On the chest of a small toy robot sits an oval badge in a second colour, which children will pick at with their nails. Its bed in the front shell is 12.9 mm high and 5.6 mm wide with round ends, centred 37.9 mm above the floor, inside a border 0.42 mm proud; the bed follows a barrel 31.4 mm wide at height 32.8 mm, with a profile radius of 17.5 mm and its depth squeezed to 93%. Two 1.6 mm holes run straight back through the shell at heights of 34.8 and 40.6 mm, to flat faces 12.4 and 10.3 mm ahead of the neck's axis, and 200,000 badges are needed a year.

A separate ABS moulding gives the second colour without painting. It measures 12.8 × 5.5 mm, so it drops into its bed with 0.05 mm all round, and its back follows the barrel so that it cannot rock.

It stands 1.03 mm above the belly (1.1 mm, squeezed with the barrel's depth), only 0.61 mm above the border. With the front edge rounded to 1 mm, a fingernail finds little to lift.

Two 1.5 mm pegs on the centre line pass through the holes. Both point straight back, along the mould's pull, although the surface they stand on is curved. They are moulded 1.8 mm longer than the shell needs. Heat then forms that length into heads 2.6 mm across and 0.6 mm high, which hold the badge without glue or screws. Two pegs also stop it from turning.

The model, in CadQuery:

```python
"""Chest insert."""

import math
import cadquery as cq

DRAFT = 0.7  # degrees
STAKE_D, STAKE_HEAD_D, STAKE_HEAD_H = 1.5, 2.6, 0.6
UNDER_SLOPE = 4
COLLAR_TOP = 45.9
BELLY_R, BELLY_Z, BELLY_ARC, BELLY_OVAL = 15.7, 32.8, 17.5, 0.93  # half width, its height, radius of the outline, depth to width
TORSO_LOW = 19  # height of the barrel's lower end
CHEST_Z = 37.9
CHEST_W = 5.5
CHEST_H = 12.8
CHEST_PROUD = 1.1
CHEST_STAKES = [(34.8, -12.4), (40.6, -10.3)]  # height, and y of the face under the head


def tan(angle):
    return math.tan(math.radians(angle))


def stake(root, face):
    """A peg along y that ends in a head on the face, thicker toward its root by the draft."""
    length = face[1] - root[1]
    peg = cq.Solid.makeCone(
        STAKE_D / 2 + length * tan(DRAFT), STAKE_D / 2, length, cq.Vector(*root), cq.Vector(0, 1, 0)
    )
    head = cq.Workplane("XZ", origin=face).circle(STAKE_HEAD_D / 2).extrude(-STAKE_HEAD_H)
    return head.union(cq.Workplane(obj=peg))


def torso_form(grow=0.0):
    """The front half of the barrel."""
    arc = BELLY_ARC + grow
    rim_z = COLLAR_TOP - 0.4 + grow
    low_x, rim_x = (
        BELLY_R - BELLY_ARC + math.sqrt(arc**2 - (z - BELLY_Z) ** 2) for z in (TORSO_LOW, rim_z)
    )
    form = (
        cq.Workplane("XZ")
        .moveTo(low_x, TORSO_LOW)
        .threePointArc((BELLY_R + grow, BELLY_Z), (rim_x, rim_z))
        .lineTo(0, rim_z + rim_x * tan(UNDER_SLOPE))
        .lineTo(0, TORSO_LOW)
        .close()
        .revolve(180, (0, 0, 0), (0, -1, 0))
    )
    oval = cq.Matrix([[1, 0, 0, 0], [0, BELLY_OVAL, 0, 0], [0, 0, 1, 0], [0, 0, 0, 1]])
    return cq.Workplane(obj=form.val().transformGeometry(oval))


def chest_boss(proud, edge):
    return (
        cq.Workplane("XZ", origin=(0, -6, CHEST_Z))
        .slot2D(CHEST_H, CHEST_W, 90)
        .extrude(BELLY_R)
        .intersect(torso_form(proud))
        .faces("<Y")
        .edges()
        .fillet(edge)
    )


chest = chest_boss(CHEST_PROUD, 1).cut(torso_form())
for z, y in CHEST_STAKES:
    chest = chest.union(
        stake((0, -BELLY_R - 1, z), (0, y, z)).intersect(torso_form(CHEST_PROUD / 2))
    )

result = chest
```
